At the foot of a robot forklift's mast, one member joins the two side plates and carries the lifting screw. 150 a year.

Datum: the screw's axis; x across, y to the rear.
- Side plates: inner faces at x = ±283, available from y = −128 to 197.
- The mast's uprights and their lips fill x = ±185 to ±283 from y = −90 to 68.
- The screw's gear case, 208 mm wide and from y = −105 to 197, stands on top and presses down with 37 kN. Its M10 bolts are at x = ±86, y = −86, 88 and 178.
- Two chains pull up with 8.5 kN each, through M12 rods at x = ±142, y = 69.
- The reach motor stands on top at x = −191, y = 139: 50 mm pilot, four M8 on an 80 mm square.
- The mast's stops land on top at x = ±220, just behind y = 68.
- Cables rise at x over 250, y over 172.
- The forks' carriage comes down in front, to the bridge's height: its back passes at y = −108, and its roller plates fill x = ±163 to ±183 from there to y = 10.

The uprights block the direct way to the side plates, so the bridge is a T. A strip 129 mm deep spans the plates behind the uprights, and a tongue 212 mm wide runs forward under the gear case. A step out to x = ±170 gives the chain rods their steel.

Each end of the strip carries (37 − 17) / 2 = 10 kN. In the middle that makes 10 × 0.283 + 8.5 × 0.142 = 4 kN m. At 50 mm thick the strip alone sees about 75 MPa; at 30 mm it would be about 210, with the twist from the tongue still to add.

I flame-cut it from S355 plate and weld it in. The motor's pilot is bored, and the bolts are tapped into the plate: M10 24 mm deep, M8 18 mm. The rods pass 13.5 mm holes. One rear corner is cut away for the cables.

The part in CadQuery (millimetres):

```python
"""Bridge. The origin is on the floor, 90 ahead of the screw's axis, so each y here, save those in CASE_BOLTS, is 90 more than from that axis."""

import math
import cadquery as cq

LEAD_IN = 0.5  # chamfer at the mouth of each fit
CABLE_CORNER = (250, 262)  # x and y from which the bridge's right rear corner gives way to the trailing cables
MODULE = 2.5  # rack and steering gears
RACK_X = -141  # pitch line
REACH_TEETH = 40
REACH_AXIS = (RACK_X - MODULE * REACH_TEETH / 2, 229)  # on the mast
REACH_SPIGOT = 50
OUTER_X = 283
BRIDGE_Z = (288, 338)
BRIDGE_Y = (-15, 158, 287)
BRIDGE_STEP = (170, 135)  # x and y of the corner that bears a chain's anchor
AXIS_Y = 90  # of column, screw and chain wheels
CHAIN_X = 142
CHAIN_PITCH = 25.4  # ISO 606 16B-1
CHAIN_WRAP = 17  # pitches round a whole wheel
CHAIN_R = CHAIN_WRAP * CHAIN_PITCH / 2 / math.pi
CASE = (208, 302, 86)
CASE_BOLTS = [(s * 86, y) for s in (1, -1) for y in (-86, 88, 178)]  # from the screw's axis
ANCHOR_ROD = (12, 220, 20)  # thread, length, depth in the anchor; its nuts take up 80 of wear
SIDES = (1, -1)
PITCH = {3: 0.5, 4: 0.7, 5: 0.8, 6: 1, 8: 1.25, 10: 1.5, 12: 1.75, 16: 2}
CLEAR = {3: 3.4, 4: 4.5, 5: 5.5, 6: 6.6, 8: 9, 10: 11, 12: 13.5, 16: 17.5}


def square(centre, w, h=None):
    return [(centre[0] + i * w / 2, centre[1] + j * (h or w) / 2) for i in SIDES for j in SIDES]


def symmetric(half):
    """A whole outline from its right-hand half."""
    return [*half, *[(-x, y) for x, y in reversed(half)]]


REACH_MOTOR_SCREWS = square(REACH_AXIS, 80)
ANCHOR_AT = [(s * CHAIN_X, AXIS_Y + CHAIN_R) for s in SIDES]

tongue = CASE[0] / 2 + 2
thickness = BRIDGE_Z[1] - BRIDGE_Z[0]

# for the trailing cables
cables = (
    cq.Workplane("XY")
    .box(OUTER_X, BRIDGE_Y[2], thickness, centered=False)
    .edges("|Z")
    .fillet(12)
    .translate((*CABLE_CORNER, BRIDGE_Z[0]))
)

bridge = (
    cq.Workplane("XY", origin=(0, 0, BRIDGE_Z[0]))
    .polyline(
        symmetric(
            [
                (tongue, BRIDGE_Y[0]),
                (tongue, BRIDGE_STEP[1]),
                BRIDGE_STEP,
                (BRIDGE_STEP[0], BRIDGE_Y[1]),
                (OUTER_X, BRIDGE_Y[1]),
                (OUTER_X, BRIDGE_Y[2]),
            ]
        )
    )
    .close()
    .extrude(thickness)
    .edges("|Z")
    .edges(
        cq.selectors.BoxSelector(
            (-BRIDGE_STEP[0] - 1, BRIDGE_STEP[1] - 1, BRIDGE_Z[0]),
            (BRIDGE_STEP[0] + 1, BRIDGE_Y[1] + 1, BRIDGE_Z[1]),
        )
    )
    .fillet(8)
    .cut(cables)
)

# blind tapped holes; the tap drill goes two pitches deeper
bridge = (
    bridge.faces(">Z")
    .workplane(origin=(0, 0, BRIDGE_Z[1]))
    .pushPoints([(0, AXIS_Y)])
    .hole(62)
    .pushPoints([REACH_AXIS])
    .cskHole(REACH_SPIGOT, REACH_SPIGOT + 2 * LEAD_IN, 90)
    .pushPoints(ANCHOR_AT)
    .hole(CLEAR[ANCHOR_ROD[0]])
    .pushPoints([(x, AXIS_Y + y) for x, y in CASE_BOLTS])
    .cboreHole(10 - PITCH[10], 10, 24)
    .pushPoints(REACH_MOTOR_SCREWS)
    .cboreHole(8 - PITCH[8], 8, 18, depth=18 + 2 * PITCH[8])
)

result = bridge
```
